The arm of a folding drone carries a rotor, guards it, and forms a quarter of the folded ball. Datum: pivot line, arm open; mm outward, then up.

- Hub: slot 10.3 wide, pivot 1.7. Stop ledges level with the pivot, from 2.9 behind it; their undersides stop the arm at 81° down. Beside the slot the hub's domed cover, radius 44 about (-21.5, -31.8), lies under the arm's root.
- Sprung plunger, nose radius 1.2, 4.7 behind the pivot, travel 1.6, 5.2 to 10.3 N: it must drive the arm to the nearer stop.
- Motor 7 x 20, axis 40 out, top 13 up. Its holder fits from below: 1.2 screws at 16 and 29.5.
- Propeller 44 across, 10.4 below.
- Painted trim from 13.8 outward, 0.95 thick, outer radius 44 about (28.0, -26.2); 1.2 screws at 16.6, ±11.6 aside, and at the tip, 65.2 out, 15° off level.
- Two 0.7 leads to the hub.

Lift 0.28 N. The 68 g craft meets walls at 0.5 m/s. 200,000 a year.

A light, hollow shape in this number calls for injection moulding, open underneath, here in ABS with 20% glass fibre. A stalk carries the motor inside a guard loop. Under the trim the shell is 1.7 mm thick, or 1 mm over the stalk's lead channel, and the loop's sides are 1.7 to 3.5 mm wide.

The loop's tip drops to the propeller's level and leaves 3.4 mm to the blades. Ribs up to 1.3 mm deep stiffen its sides. In plain ABS I estimate that 2.3 N would still close the gap, a wall met at about 0.34 m/s, so 0.5 m/s would be missed; a thicker loop would be heavier. Hence the glass fibre: at about 5.5 GPa against 2.3, the gap closes at 5.5 N, a wall met at about 0.52 m/s, even with the 0.4 g that the glass adds to each arm. That stiffness holds along the fibres, which the melt lays along the loop's narrow sides. Glass wears tools, so the mould is of hardened steel.

The root is 10 mm wide: two 1.55 mm cheeks with shoulders for the stops, and a 2.2 mm cam between them for the plunger. That leaves 2.35 mm beside the cam for each lead. The cam is pointed half way, so the arm runs to a stop unless it is left close to that point. A slide forms the 1.9 mm pivot bore. The slanted tip hole is drilled in a jig, which saves a second slide.

CAD program (FreeCAD, mm):

```python
"""Arm, open, moulded in ABS with 20% glass fibre. x counts outward from the craft's centre line and z up from the floor it stands on, so the pivot lies at x 21.5, z 64.8."""

import math
import FreeCAD as App
import Part
from FreeCAD import Vector

WALL = 1
DRAFT, RIB_DRAFT = 1.0, 0.6
GAP, LEAD_IN = 0.1, 0.3  # between mouldings that are fixed to each other, and the chamfer that guides the pivot screw into its bore
BALL_R, BALL_Z = 44, 33
MICRO_L = 3.5
MICRO_PILOT = 0.95
PIVOT_BORE = 1.9
HINGE_X, HINGE_Z, FOLD = 21.5, 64.8, 81
KNUCKLE_W, BARREL_R, CHEEK_T = 10, 4.55, 1.55
CHEEK_R = 2.6
HEEL = (1.72, -4.5)  # meets the ledge from below when the ball is shut
KNUCKLE_FRONT = [(3.0, -3.2), (5.2, 1.0), (5.4, 9.8)]
CAM_T, CAM_FLANK_R, CAM_TIP_R = 2.2, 3.8, 1.2
CAM_OFFSET, CAM_LEAN = 2.7, 58  # the centre of the first flank, from the hinge and from the plunger's line
PLUNGER_W = 2.4


def polar(radius, angle):
    return radius * math.cos(math.radians(angle)), radius * math.sin(math.radians(angle))


def on_flank(fold, radius):
    """How far from the hinge a circle on the plunger's line lies when it touches the cam's first flank; from inside, if its radius is negative."""
    along, aside = polar(CAM_OFFSET, CAM_LEAN - fold)
    return along + math.sqrt((CAM_FLANK_R + radius) ** 2 - aside**2)


NOSE_R = PLUNGER_W / 2
CAM_REST = on_flank(0, NOSE_R) - NOSE_R
CAM_RISE = on_flank(FOLD / 2, -CAM_TIP_R) + CAM_TIP_R - CAM_REST


def swung(point, angle):
    """Where a point (x, z), given from the hinge, lies once the arm has folded by angle."""
    c, s = math.cos(math.radians(angle)), math.sin(math.radians(angle))
    return point[0] * c + point[1] * s, point[1] * c - point[0] * s


PATCH_X, PATCH_Z = swung((-HINGE_X, BALL_Z - HINGE_Z), -FOLD)
PATCH_CENTRE = Vector(HINGE_X + PATCH_X, 0, HINGE_Z + PATCH_Z)
TRIM_T = 0.95
SKIN_R, SEAT_R, UNDER_R = BALL_R - 0.2, BALL_R - TRIM_T, BALL_R - 2.65
GUARD_Z = 70  # the height at which the outlines hold
ARCH_Z, ARCH_R = 54.3, 110  # the lower edge of the tip
LAND_X, LAND_R = 86.9, 62  # the inner face that keeps that edge blunt
ROOT_X, TRIM_X, WIDEST_X = 21.7, 35.3, 62.9
GUARD_OUTER = [(ROOT_X, 7.1), (26.8, 7.1, 3), (TRIM_X, 12.9), (WIDEST_X, 29.2, 5), (86.4, 13.7, 4.5), (87.6, 0, 60)]
GUARD_INNER = [(58, 0), (58, 3.1), (41, 3.1, 2.2), (41, 12.2, 1), (63, 26.2, 2), (85.3, 12.4, 1), (86.3, 0, 60)]
SLOTS = [[(29.6, 4.3, 0.4), (33.5, 3.3), (39.7, 3.3, 0.8), (39.7, 5.3, 0.8), (33.5, 5.3)],
         [(31, 7.7, 0.4), (34.5, 7.0), (39.6, 7.0, 0.8), (39.6, 9.1, 0.8), (34.8, 9.1)]]
WING_RELIEF = [(ROOT_X, 71.05), (24.8, 69.6)]  # the root's wings ride over the hub cover
MOTOR_X = 61.5
MOTOR_D = 7
MOTOR_L = 20
MOTOR_Z = 57.8
POD_AF = 9.7
POD_TOP = 76
HEAD_DRAFT = 6
RISER_X = 59.4  # the holder's beam rises from the inner side of the pod
POD_BORE = MOTOR_D + 0.1
BADGE = [(58.6, 0), (58.6, 1.5), (61.6, 3.7), (64.7, 1.9), (64.7, 0)]  # the pod's top, which shows through the trim
WINDOW_X, WINDOW_W = 55, 2.8
BEAM_W = 6
CHANNEL_W, CHANNEL_R = BEAM_W - 2 * WALL, SEAT_R - WALL  # the way of the motor leads
TRIM_SCREWS = [(38.1, 11.6, 78.8), (38.1, -11.6, 78.8)]  # x, y and the height of the seat
TIP_X, TIP_Z, TIP_SLOPE, TIP_PAD_T, TIP_PAD_Z = 86.7, 60.5, 15, 0.9, 58.8  # the seat of the third, whose boss stays high above the blades
TIP_SCREW = App.Placement(Vector(TIP_X, 0, TIP_Z), App.Rotation(Vector(0, 1, 0), 90 - TIP_SLOPE))
RIB = [(26.6, 5.3), (28.8, 5.3), (30.7, 8.0), (34.8, 9.5), (41, 12.9), (WIDEST_X, 26.4, 1), (82, 14.9), (82, 16.2), (WIDEST_X, 28.5, 4), (35.5, 12.3), (26.6, 6.2)]  # ribs under each side of the loop
RIB_DEEPEST, RIB_DEPTH, RIB_R = (48, 19.5), 1.3, 42.5  # they carry a push on the tip
TRIM_PAD_D = 3.3
TRIM_PAD_T = 0.7
MICRO_BOSS = 2.6
HOLDER_SCREWS = [(37.5, 76.1), (51, 77.8)]
CUP_T = 0.9
HINGE = Vector(HINGE_X, 0, HINGE_Z)


def both_sides(half):
    return half + [(x, -y, *r) for x, y, *r in reversed(half) if y]


def outline(corners, inset=0, z=0):
    """A closed wire at height z, moved inward by inset; a corner's third number is its radius."""
    area = sum(a[0] * b[1] - a[1] * b[0] for a, b in zip(corners, corners[1:] + corners[:1]))
    if area < 0:
        corners = corners[::-1]
    bends = []
    for before, corner, after in zip(corners[-1:] + corners[:-1], corners, corners[1:] + corners[:1]):
        point = Vector(corner[0], corner[1], z)
        u = (point - Vector(before[0], before[1], z)).normalize()
        v = (Vector(after[0], after[1], z) - point).normalize()
        u_in, v_in = Vector(-u.y, u.x, 0), Vector(-v.y, v.x, 0)
        point = point + (u_in + v_in) * (inset / (1 + u.dot(v)))
        if len(corner) > 2:
            turn = u.cross(v).z
            side = 1 if turn > 0 else -1
            radius = corner[2] - side * inset
            reach = radius * abs(turn) / (1 + u.dot(v))
            start, end = point - u * reach, point + v * reach
            centre = start + u_in * (side * radius)
            bends.append((start, centre - (u_in + v_in).normalize() * (side * radius), end))
        else:
            bends.append((point,))
    edges = []
    for last, bend in zip(bends[-1:] + bends[:-1], bends):
        edges.append(Part.LineSegment(last[-1], bend[0]).toShape())
        if len(bend) > 1:
            edges.append(Part.Arc(*bend).toShape())
    return Part.Wire(edges)


def oblong(x0, x1, width, y=0):
    return [(x0, y - width / 2), (x1, y - width / 2), (x1, y + width / 2), (x0, y + width / 2)]


def hexagon(apothem, turn=0, x=0):
    corners = [polar(apothem / math.cos(math.radians(30)), turn + 60 * k) for k in range(6)]
    return [(x + a, b) for a, b in corners]


def prism(corners, z0, z1, angle=0, true_at=None):
    """The outline from z0 up to z1, narrowing upward by angle, and at its true size at z0 or true_at."""
    if not angle:
        return Part.Face(outline(corners, 0, z0)).extrude(Vector(0, 0, z1 - z0))
    level = z0 if true_at is None else true_at
    slope = math.tan(math.radians(angle))
    return Part.makeLoft([outline(corners, (z - level) * slope, z) for z in (z0, z1)], True, True)


def post(x, y, d, z0, z1):
    """A round boss or core pin, d across."""
    pin = Part.makeCylinder(d / 2, abs(z1 - z0))
    turn = math.degrees(math.atan2(0.8, 0.6))  # keeps the seam off the planes of symmetry
    return pin.rotated(Vector(), Vector(0, 0, 1), turn).translated(Vector(x, y, min(z0, z1)))


def along_hinge(d, y0, y1):
    return Part.makeCylinder(d / 2, y1 - y0, Vector(HINGE_X, y0, HINGE_Z), Vector(0, 1, 0))


def ball(radius, centre):
    """A sphere with its poles along y and its seam underneath."""
    sphere = Part.makeSphere(radius)
    return sphere.rotated(Vector(), Vector(1, 0, 0), -90).rotated(Vector(), Vector(0, 1, 0), 90).translated(centre)


def across(side, width, origin=Vector()):
    """A side view, drawn out to width."""
    face = Part.Face(side).rotated(Vector(), Vector(1, 0, 0), 90)
    return face.translated(origin + Vector(0, width / 2, 0)).extrude(Vector(0, -width, 0))


def path(*points):
    return Part.makePolygon([Vector(x, y, 0) for x, y in points]).Edges


def arc(radius, start, end):
    """An arc about the origin, from one angle to another."""
    return Part.Arc(*[Vector(*polar(radius, a), 0) for a in (start, (start + end) / 2, end)]).toShape()


def pod_head():
    return prism(hexagon(POD_AF / 2, 30, MOTOR_X), POD_TOP, 84, HEAD_DRAFT)


def guard():
    """All that the arm covers from above: root, loop, stalk and pod head."""
    body = prism(both_sides(GUARD_OUTER), 50, 84, DRAFT, GUARD_Z)
    body = body.cut(prism(both_sides(GUARD_INNER)[1:], 49, 85, -DRAFT, GUARD_Z))
    for slot in SLOTS:
        for side in (1, -1):
            body = body.cut(prism([(x, side * y, *r) for x, y, *r in slot], 49, 85))
    return body.fuse(pod_head()).removeSplitter()


def cam_lobe():
    """Two flanks that meet in a round tip, half way between the stops."""
    flank = Vector(*polar(CAM_OFFSET, CAM_LEAN - FOLD / 2), 0)
    tip = Vector(CAM_REST + CAM_RISE - CAM_TIP_R, 0, 0)
    blend = flank + (tip - flank).normalize() * CAM_FLANK_R
    start = Vector(flank.x - math.sqrt(CAM_FLANK_R**2 - flank.y**2), 0, 0)
    middle = flank + (start + blend - flank * 2).normalize() * CAM_FLANK_R
    back = [Vector(p.x, -p.y, 0) for p in (blend, middle, start)]
    side = Part.Wire([
        Part.Arc(start, middle, blend).toShape(),
        Part.Arc(blend, Vector(CAM_REST + CAM_RISE, 0, 0), back[0]).toShape(),
        Part.Arc(*back).toShape(),
    ])
    return side.rotated(Vector(), Vector(0, 0, 1), 180 + FOLD / 2)


def knuckle_side(cam):
    """Side view of a cheek of the knuckle, or of the cam's root between them, about the hinge."""
    neck = ROOT_X - HINGE_X
    edges = path(HEEL, *KNUCKLE_FRONT, (neck, 6.6), (neck, BARREL_R), (0, BARREL_R))
    if cam:
        edges += [arc(BARREL_R, 90, 270)] + path((0, -BARREL_R), HEEL)
    else:
        heel_angle = 360 - math.degrees(math.acos(HEEL[0] / CHEEK_R))
        edges += [arc(BARREL_R, 90, 180)] + path((-BARREL_R, 0), (-CHEEK_R, 0))
        edges += [arc(CHEEK_R, 180, heel_angle)] + path(polar(CHEEK_R, heel_angle), HEEL)
    return Part.Wire(edges)


def knuckle_slab(width):
    """A slice of the knuckle with its draft, width wide at the root."""
    return prism(oblong(10, 34, width), 59, 76, -RIB_DRAFT, WING_RELIEF[0][1])


def wing_relief():
    (x0, z0), (x1, z1) = WING_RELIEF
    return across(outline([(10, z0), (x0, z0), (x1, z1), (x1, 55), (10, 55)]), 24)


def lead_channel():
    # for the motor leads
    return prism(oblong(25, MOTOR_X, CHANNEL_W), 68, 84).common(ball(CHANNEL_R, PATCH_CENTRE))


def tip_arch():
    drum = Part.makeCylinder(ARCH_R, 50).rotated(Vector(), Vector(0, 1, 0), 90)
    return drum.translated(Vector(60, 0, ARCH_Z - ARCH_R))


def loop_rib(side):
    """Deepest where a push on the tip bends the loop most, and running out toward the tip."""
    x, y = RIB_DEEPEST[0] - PATCH_CENTRE.x, side * RIB_DEEPEST[1]
    outward = Vector(x, y, math.sqrt(UNDER_R**2 - x**2 - y**2)).normalize()
    rib = prism([(a, side * b, *r) for a, b, *r in RIB], 54, 82, -RIB_DRAFT, 76)
    rib = rib.common(ball(UNDER_R + 0.3, PATCH_CENTRE))
    return rib.cut(ball(RIB_R, PATCH_CENTRE + outward * (UNDER_R - RIB_DEPTH - RIB_R)))


def at_tip(out, up):
    """A place (x, z), given along the tip screw from its seat, and across it."""
    x, z = swung((out, up), -TIP_SLOPE)
    return TIP_X + x, TIP_Z + z


def tip_boss():
    half = MICRO_BOSS / 2 + 0.1
    side = [(1 - MICRO_L, half), (-MICRO_L, half - 0.6), (-MICRO_L, -half), (-TIP_PAD_T, -half), (-TIP_PAD_T, half)]
    foot = at_tip(-MICRO_L, -half)[1]
    # on a bridge behind the band's notch
    boss = prism(oblong(TIP_X - TIP_PAD_T - WALL, TIP_X, TRIM_PAD_D + 2 * (GAP + WALL)), foot, foot + 2 * half)
    boss = boss.common(ball(SEAT_R, PATCH_CENTRE))
    return boss.fuse(across(outline([at_tip(*corner) for corner in side]), 2 * half)).removeSplitter()


def tip_block(depth, low, width):
    """What lies above low, and outside a face that is depth under the tip screw's seat."""
    top, foot = at_tip(-depth, 4), at_tip(-depth, (low - at_tip(-depth, 0)[1]) / math.cos(math.radians(TIP_SLOPE)))
    return across(outline([top, foot, (92, low), (92, top[1])]), width)


def tip_notch():
    return tip_block(TIP_PAD_T, TIP_PAD_Z - GAP, TRIM_PAD_D + 2 * GAP)


def pivot_bore():
    """Through the knuckle, with a lead-in on the side of the screw's head."""
    mouth = KNUCKLE_W / 2
    lead_in = Part.makeCone(PIVOT_BORE / 2 - 0.1, PIVOT_BORE / 2 + LEAD_IN, LEAD_IN + 0.1,
                            Vector(HINGE_X, mouth - LEAD_IN - 0.1, HINGE_Z), Vector(0, 1, 0))
    return [along_hinge(PIVOT_BORE, -mouth, mouth), lead_in, along_hinge(PIVOT_BORE + 2 * LEAD_IN, mouth, 6)]


def make_arm():
    neck = ROOT_X - HINGE_X

    # room for the trim
    seat = prism(oblong(TRIM_X - GAP, 95, 70), 45, 86)
    seat = seat.cut(ball(SEAT_R, PATCH_CENTRE))
    seat = seat.cut(prism(both_sides(BADGE)[1:4] + both_sides(BADGE)[5:], 77, 86))

    head = pod_head().common(ball(UNDER_R + 0.5, PATCH_CENTRE))
    head = head.cut(prism(oblong(50, RISER_X + GAP, 14), 70, 84).common(ball(UNDER_R, PATCH_CENTRE)))

    inner_r = BARREL_R - WALL
    hood = Part.Wire(
        path((0, inner_r), (neck + 1.1, inner_r), (neck + 1.2, 6.9), (neck, 6.6), (neck, BARREL_R), (0, BARREL_R))
        + [arc(BARREL_R, 90, 180)]
        + path((-BARREL_R, 0), (-inner_r, 0))
        + [arc(inner_r, 180, 90)]
    )

    cam = across(knuckle_side(True), KNUCKLE_W, HINGE).fuse(across(cam_lobe(), KNUCKLE_W, HINGE)).removeSplitter()
    knuckle = across(knuckle_side(False), KNUCKLE_W + 2, HINGE)
    knuckle = knuckle.cut(prism(oblong(10, 34, KNUCKLE_W - 2 * CHEEK_T), 59, 76, RIB_DRAFT, WING_RELIEF[0][1]))
    knuckle = knuckle.fuse(across(hood, KNUCKLE_W + 2, HINGE)).removeSplitter()
    knuckle = knuckle.fuse(cam.common(knuckle_slab(CAM_T))).removeSplitter()
    knuckle = knuckle.common(knuckle_slab(KNUCKLE_W)).removeSplitter()

    arm = guard().common(ball(SKIN_R, PATCH_CENTRE))
    hollow = ball(UNDER_R, PATCH_CENTRE).common(post(LAND_X - LAND_R, 0, 2 * LAND_R, 40, 90))
    for tool in (hollow, seat, wing_relief(), tip_arch()):
        arm = arm.cut(tool)
    arm = arm.removeSplitter().fuse(head).removeSplitter()
    arm = arm.cut(lead_channel())
    arm = arm.cut(post(MOTOR_X, 0, POD_BORE + 0.05, POD_TOP - 1, MOTOR_Z + MOTOR_L))
    for piece in (knuckle, tip_boss(), loop_rib(1), loop_rib(-1)):
        arm = arm.fuse(piece).removeSplitter()
    arm = arm.cut(tip_notch())
    arm = arm.cut(post(0, 0, MICRO_PILOT, -MICRO_L - 1, 1).transformed(TIP_SCREW.toMatrix()))
    arm = arm.cut(prism(oblong(WINDOW_X, BADGE[0][0] - 0.3, WINDOW_W), 78, 85))
    for x, y, z in TRIM_SCREWS:
        arm = arm.fuse(post(x, y, MICRO_BOSS, z - TRIM_PAD_T, z - MICRO_L - 0.3)).removeSplitter()
        arm = arm.cut(post(x, y, TRIM_PAD_D + GAP, z - TRIM_PAD_T, z + 6))
        arm = arm.cut(post(x, y, MICRO_PILOT, z, z - 9))
    for x, z in HOLDER_SCREWS:
        boss = post(x, 0, MICRO_BOSS, z + CUP_T, z + 6).common(ball(CHANNEL_R + 0.3, PATCH_CENTRE))
        arm = arm.fuse(boss).removeSplitter()
        arm = arm.cut(post(x, 0, MICRO_PILOT, z - 1, z + 7))
    for tool in pivot_bore():
        arm = arm.cut(tool)
    return arm.removeSplitter()


result = make_arm()
Part.show(result)
```
